Closes the rear of a nipper's air cylinder, brings in the air and offers a rear mounting. Datum: the barrel's rear end.

- Barrel: M42 x 1 thread for the first 7 mm inwards; a smooth 40 mm bore from 10.5 mm inwards.
- The cap must still seal when backed off by up to one turn.
- A lock collar, 9.5 mm long, runs on the cap's thread behind the barrel and needs 0.5 mm to back off.
- Piston at rest: its shoulder stops against the cap 15 mm inside the barrel. A boss 33 mm across goes on rearwards to 9 mm behind the datum. Leave little dead air round it.
- Pressure 0.6 MPa.
- Two inlets for R1/8 fittings, one on the axis and one at the side. The unused one is closed by a plug 7 mm long, which must not stand out.
- Two M5 holes in the rear face, 30 mm apart about the axis, threaded 12 mm deep.
- A 45 mm ring must slide over everything, and a spanner must turn the cap.
- 1,200 a year.

The cap is turned from 6061-T6 bar, and its flats, inlets and holes are milled; it is then anodised. A 39.85 mm spigot enters the bore and carries a 37.5 x 1.5 O-ring 12.5 mm inside the barrel. One turn moves it back only 1 mm, so it still seals. The 37.6 mm groove root squeezes it 20%.

The spigot's rim stops the piston. Its 35.5 mm hollow leaves 1.25 mm round the boss and 1 mm behind it. The outside thread runs on past the barrel for the collar and ends in a neck before the shoulder, 10 mm behind the datum.

The solid end is 17 mm thick, which holds the side inlet crosswise. That inlet starts at a spot face 0.7 mm deep, so that the sunk plug stays inside the outline. The M5 holes lie on a diagonal, because in line with the side inlet one would break into it. Flats 36 mm apart take the spanner.

The part in FreeCAD (millimetres):

```python
"""Rear cap. x runs rearwards along the barrel's axis, and the barrel's rear end, the datum, lies at x = 102."""

import FreeCAD as App
import Part
from FreeCAD import Vector
from math import cos, radians, sin

BREAK = 0.5  # lead-in of bores and spigots
CLAMP_PLAY = 0.06  # play of clamped shafts; anodising takes a third of it
M5, RC_1_8 = 5, 9.728
TAP_DRILL = {M5: 4.2, RC_1_8: 8.6}
BARREL = 45
BODY_LENGTH = 129
BORE = 40
THREAD = 42
THREAD_START = 95
CAP_SHOULDER, CAP_CHAMFER, CAP_FLATS, CAP_FLAT_LENGTH = 112, 2.5, 36, 14
CAP_FRONT, CAP_HOLLOW, CAP_THREAD_END, CAP_PLAY = 87, 35.5, 106.5, 0.15
CAP_GROOVE_X = 89.5
CAP_GROOVE_WIDTH = 2
CAP_GROOVE_ROOT = 37.6
PORT_THREAD, AIRWAY = 10, 5
SIDE_PORT_X, SIDE_PORT_RECESS, SIDE_PORT_SUNK = 118.5, 10.5, 0.7  # a spot face, so that the sunk plug stays inside the outline
SIDE_PORT_DEPTH = SIDE_PORT_SUNK + PORT_THREAD + 1.5
MOUNT_PITCH, MOUNT_THREAD, MOUNT_DEPTH = 30, 12, 14  # two M5 on the diagonal


def turned(*points):
    """Piece that is turned about x, from the (x, radius) corners of its half section."""
    corners = [Vector(x, radius, 0) for x, radius in points]
    section = Part.Face(Part.makePolygon(corners + corners[:1]))
    return section.revolve(Vector(0, 0, 0), Vector(1, 0, 0), 360)


BODY_RADIUS = (BARREL - CLAMP_PLAY) / 2


def groove(x, width, root):
    return turned((x - width / 2, root / 2), (x + width / 2, root / 2), (x + width / 2, BARREL), (x - width / 2, BARREL))


CAP_SPIGOT = (BORE - CAP_PLAY) / 2
CAP_NECK = [(CAP_FRONT, CAP_SPIGOT - BREAK), (CAP_FRONT + BREAK, CAP_SPIGOT), (THREAD_START - 1, CAP_SPIGOT), (THREAD_START, THREAD / 2),
            (CAP_SHOULDER, THREAD / 2), (CAP_SHOULDER, BODY_RADIUS - BREAK), (CAP_SHOULDER + BREAK, BODY_RADIUS)]
MOUNT_HOLES = [(side * MOUNT_PITCH / 2 * cos(radians(45)), -side * MOUNT_PITCH / 2 * sin(radians(45))) for side in (-1, 1)]

cap = turned((CAP_SHOULDER, 0), (CAP_SHOULDER, CAP_HOLLOW / 2), (CAP_FRONT, CAP_HOLLOW / 2), *CAP_NECK,
             (BODY_LENGTH - CAP_CHAMFER, BODY_RADIUS), (BODY_LENGTH, BODY_RADIUS - CAP_CHAMFER), (BODY_LENGTH, 0))
cap = cap.cut(groove(CAP_GROOVE_X, CAP_GROOVE_WIDTH, CAP_GROOVE_ROOT))
cap = cap.cut(groove((CAP_THREAD_END + CAP_SHOULDER) / 2, CAP_SHOULDER - CAP_THREAD_END, BORE))

# Spanner flats
for y in (-CAP_FLATS / 2 - BARREL, CAP_FLATS / 2):
    cap = cap.cut(Part.makeBox(2 * CAP_FLAT_LENGTH, BARREL, BARREL, Vector(BODY_LENGTH - CAP_FLAT_LENGTH, y, -BARREL / 2)))

# Rear inlet and mounting holes
forwards = Vector(-1, 0, 0)
inlet = Vector(BODY_LENGTH, 0, 0)
cap = cap.cut(Part.makeCylinder(TAP_DRILL[RC_1_8] / 2, BODY_LENGTH - CAP_FRONT, inlet, forwards))
cap = cap.cut(Part.makeCylinder(RC_1_8 / 2, PORT_THREAD, inlet, forwards))
for y, z in MOUNT_HOLES:
    mount = Vector(BODY_LENGTH, y, z)
    cap = cap.cut(Part.makeCylinder(TAP_DRILL[M5] / 2, MOUNT_DEPTH, mount, forwards))
    cap = cap.cut(Part.makeCylinder(M5 / 2, MOUNT_THREAD, mount, forwards))

# Side inlet, spot face first
down = Vector(0, 0, -1)
side_port = Vector(SIDE_PORT_X, 0, BODY_RADIUS)
cap = cap.cut(Part.makeCylinder(SIDE_PORT_RECESS / 2, BARREL, side_port + down * SIDE_PORT_SUNK))
cap = cap.cut(Part.makeCylinder(RC_1_8 / 2, SIDE_PORT_SUNK + PORT_THREAD, side_port, down))
cap = cap.cut(Part.makeCylinder(TAP_DRILL[RC_1_8] / 2, SIDE_PORT_DEPTH, side_port, down))
cap = cap.cut(Part.makeCylinder(AIRWAY / 2, BODY_RADIUS, side_port, down))

result = cap.removeSplitter()
Part.show(result)
```
